The motor that turns a robot on its base stands upright and drives a large gear well below its flange. Design the gear on its shaft.

Heights run from the motor's flange face toward the shaft's end.

- Shaft: 35 mm, ending at 79 mm, with a shoulder 40 mm across at 4 mm, a 10 mm key and an M12 thread in its end.
- Fastening parts on hand: an M12 × 80 screw with 55 kN of preload, and a steel cup 44 mm across, 20 mm high and 12 mm thick under the screw's head.
- Mating gear: module 2.5, 122 teeth, 20° pressure angle, 22 mm wide, from 127 to 149 mm; centres 190 mm apart.
- The gear goes in with the motor through a 100 mm hole. The gear room's floor is at 154 mm.
- Motor: 115 N m at peak, about 3,100 rpm, both directions, in grease.
- 400 a year.

Centres of 190 mm at module 2.5 leave 30 teeth: (30 + 122) × 2.5 / 2 = 190. The tip circle is 80 mm and passes the hole.

Teeth run from 124 to 150 mm, so they cover the wheel's full width despite small errors in height. Peak force is 115 / 0.0375 = 3,070 N, which bends a tooth with about 156 MPa over the 22 mm in mesh. Case-hardened 16MnCr5 takes that and resists wear.

A 55 mm hub carries the teeth out beyond the shaft's end. Its bore fits the shaft up to 82 mm and is then 1 mm wider, so only the useful length is ground.

The cup sits in a pocket at 125 mm, which keeps the screw's head inside the gear. Its preload clamps the hub against the shaft's shoulder: 55 kN × 0.15 × 19 mm = 157 N m by friction, more than the motor's peak, so the key doesn't rock.

The blank is turned, broached and hobbed, then hardened, ground in the bore and honed on the flanks.

The model, in FreeCAD:

```python
"""J1 pinion."""

import math
import FreeCAD as App
import Part
from FreeCAD import Vector

KEYS = {35: (10, 3.3)}  # DIN 6885: shaft, key width, depth in the hub

SHAFT, SHAFT_LENGTH = 35, 79
SHAFT_SHOULDER = 4

PRESSURE_ANGLE, BACKLASH = 20, 0.08  # comes off each tooth
MODULE, TEETH, START, END = 2.5, 30, 124, 150
RADIUS = MODULE * TEETH / 2

HUB = 55
CAP = 44  # diameter
CAP_SEAT = 125


def cut_teeth(blank):
    """Hobs involute teeth; the middle of one lies on +x."""
    pressure = math.radians(PRESSURE_ANGLE)
    base, root, beyond = RADIUS * math.cos(pressure), RADIUS - 1.25 * MODULE, RADIUS + 1.1 * MODULE
    half_tooth = (math.pi * MODULE / 2 - BACKLASH) / (2 * RADIUS) + math.tan(pressure) - pressure

    def flank(radius, side=1):
        roll = math.acos(min(base / radius, 1))
        angle = math.pi / TEETH - half_tooth + math.tan(roll) - roll
        return Vector(radius * math.cos(angle), side * radius * math.sin(angle), START)

    radii = [base + (beyond - base) * (k / 6) ** 1.5 for k in range(7)]
    left = [flank(radius) for radius in radii]
    right = [flank(radius, -1) for radius in radii]
    left_curve, right_curve = Part.BSplineCurve(), Part.BSplineCurve()
    left_curve.interpolate(left)
    right_curve.interpolate(right)
    outline = Part.Wire([
        Part.makeLine(flank(root), left[0]),
        left_curve.toShape(),
        Part.makeLine(left[-1], right[-1]),
        right_curve.toShape(),
        Part.makeLine(right[0], flank(root, -1)),
        Part.Arc(flank(root, -1), Vector(root, 0, START), flank(root)).toShape(),
    ])
    gap = Part.Face(outline).extrude(Vector(0, 0, END - START))
    gaps = [gap.rotated(Vector(0, 0, 0), Vector(0, 0, 1), (k + 0.5) * 360 / TEETH) for k in range(TEETH)]
    return blank.cut(gaps)


def cut_keyway(blank):
    wide, deep = KEYS[SHAFT]
    keyway = Part.makeBox(SHAFT / 2 + deep, wide, CAP_SEAT - SHAFT_SHOULDER, Vector(0, -wide / 2, SHAFT_SHOULDER))
    return blank.cut(keyway)


def pinion_section():
    bore, hub, room = SHAFT / 2, HUB / 2, CAP / 2 + 0.2
    tip = RADIUS + MODULE
    shaft_end = SHAFT_LENGTH + 3
    corners = [
        (bore + 0.5, SHAFT_SHOULDER), (hub - 1, SHAFT_SHOULDER), (hub, SHAFT_SHOULDER + 1), (hub, START),
        (tip - 0.5, START), (tip, START + 0.5), (tip, END - 0.5), (tip - 0.5, END),
        (room, END), (room, CAP_SEAT),
        (bore + 0.5, CAP_SEAT), (bore + 0.5, shaft_end), (bore, shaft_end),
        (bore, SHAFT_SHOULDER + 0.5),
    ]
    points = [Vector(radius, 0, height) for radius, height in corners]
    return Part.Face(Part.makePolygon(points + points[:1]))


part = pinion_section().revolve(Vector(0, 0, 0), Vector(0, 0, 1), 360)
part = cut_keyway(part)
part = cut_teeth(part)

result = part.removeSplitter()
Part.show(result)
```
